This is the moving plate of a spring-applied brake on a motor shaft. Springs push it against a lined disc; a ring magnet pulls it back 0.2 mm.

Angles start at one spring. The magnet's coil pocket runs from 36 to 44.6 mm diameter, with steel poles from 30 to 36 and from 44.6 to 56. Six springs, 2.7 mm across and 5.9 N each, sit on a 49.2 mm circle every 60°. Three fixed posts, 3.5 mm across, stand on a 48.6 mm circle at 30°, 150° and 270°; they guide the plate and take 0.2 N m. The lining is 33.5 to 44 mm across.

Between lining and magnet there is 1.5 mm, travel included. The housing bore is 48 mm, with bays to radius 26.8 mm from 0 to 60°, 120 to 180° and 240 to 300°. Past these angles each bay runs on in a round end of 3.5 mm radius, centred on the angle at 23.3 mm from the axis. A 30 mm shaft turns in the middle. The space is dry. Yearly need: 1,000.

The plate carries magnetic flux, so it is low-carbon steel, DC01. It is flat with a free outline, which suits laser cutting. Both faces are then ground flat, because the gap is only 0.2 mm, and nickel plated against rust.

Travel takes 0.2 mm of the 1.5 mm, which leaves a thickness of 1.3 mm. At the inner pole's edge the steel section is π x 36 x 1.3 = 147 mm². The pole face it covers is 193 mm², so the plate works at only about 1.3 times the flux density of the pole.

The ring is 32.4 to 47 mm across and backs the whole lining. Three lobes reach radius 26.3 mm, each from one spring to the next, and stay 0.5 mm inside the bays.

The posts run in notches 3.75 mm wide that are open at the rim. A closed hole would leave 0.1 mm of steel outside it. The load on each post is only 0.2/0.0243/3 = 2.7 N.

The part in FreeCAD (millimetres):

```python
"""Armature."""

import math

import FreeCAD as App
import Part
from FreeCAD import Vector

ARMATURE_T = 1.3
ARMATURE_D = 47
ARMATURE_BORE = 32.4
LOBE_R = 23.3
LOBE_W = 6
SPRINGS = 6
BRAKE_SCREWS = 3
BRAKE_PCD = 48.6
BRAKE_START = 180 / SPRINGS
SPACER_D, SPACER_PLAY = 3.5, 0.25
ORIGIN, Z = Vector(0, 0, 0), Vector(0, 0, 1)


def polar(radius, angle):
    a = math.radians(angle)
    return Vector(radius * math.cos(a), radius * math.sin(a), 0)


def open_pockets(pcd, count, width, start=0):
    """Round-ended pockets on a bolt circle that run out through the rim."""
    x, r = pcd / 2, width / 2
    low, high = Vector(x, -r, 0), Vector(x, r, 0)
    end = Part.Arc(high, Vector(x - r, 0, 0), low).toShape()
    sides = Part.makePolygon([low, Vector(x + width + 4, -r, 0), Vector(x + width + 4, r, 0), high])
    pocket = Part.Face(Part.Wire([end] + sides.Edges))
    return [pocket.rotated(ORIGIN, Z, start + i * 360 / count) for i in range(count)]


def arc_slot(radius, width, start, end):
    r = width / 2
    middle = (start + end) / 2
    outer_start, outer_end = polar(radius + r, start), polar(radius + r, end)
    inner_start, inner_end = polar(radius - r, start), polar(radius - r, end)
    edges = [
        Part.Arc(outer_start, polar(radius + r, middle), outer_end).toShape(),
        Part.Arc(outer_end, polar(radius, end) + polar(r, end + 90), inner_end).toShape(),
        Part.Arc(inner_end, polar(radius - r, middle), inner_start).toShape(),
        Part.Arc(inner_start, polar(radius, start) + polar(r, start - 90), outer_start).toShape(),
    ]
    return Part.Face(Part.Wire(edges))


def lobes(width):
    """The brake's three lobes, each from one spring to the next."""
    lobe = arc_slot(LOBE_R, width, 0, 360 / SPRINGS)
    return [lobe.rotated(ORIGIN, Z, i * 360 / BRAKE_SCREWS) for i in range(BRAKE_SCREWS)]


def lobed_ring(thickness):
    ring = Part.makeCylinder(ARMATURE_D / 2, thickness)
    ring = ring.fuse([lobe.extrude(Z * thickness) for lobe in lobes(LOBE_W)]).removeSplitter()
    return ring.cut(Part.makeCylinder(ARMATURE_BORE / 2, thickness))


armature = lobed_ring(ARMATURE_T)
# it slides on the three spacers, which take the braking torque
pockets = open_pockets(BRAKE_PCD, BRAKE_SCREWS, SPACER_D + SPACER_PLAY, BRAKE_START)
armature = armature.cut([pocket.extrude(Z * ARMATURE_T) for pocket in pockets]).removeSplitter()

result = armature
Part.show(result)
```
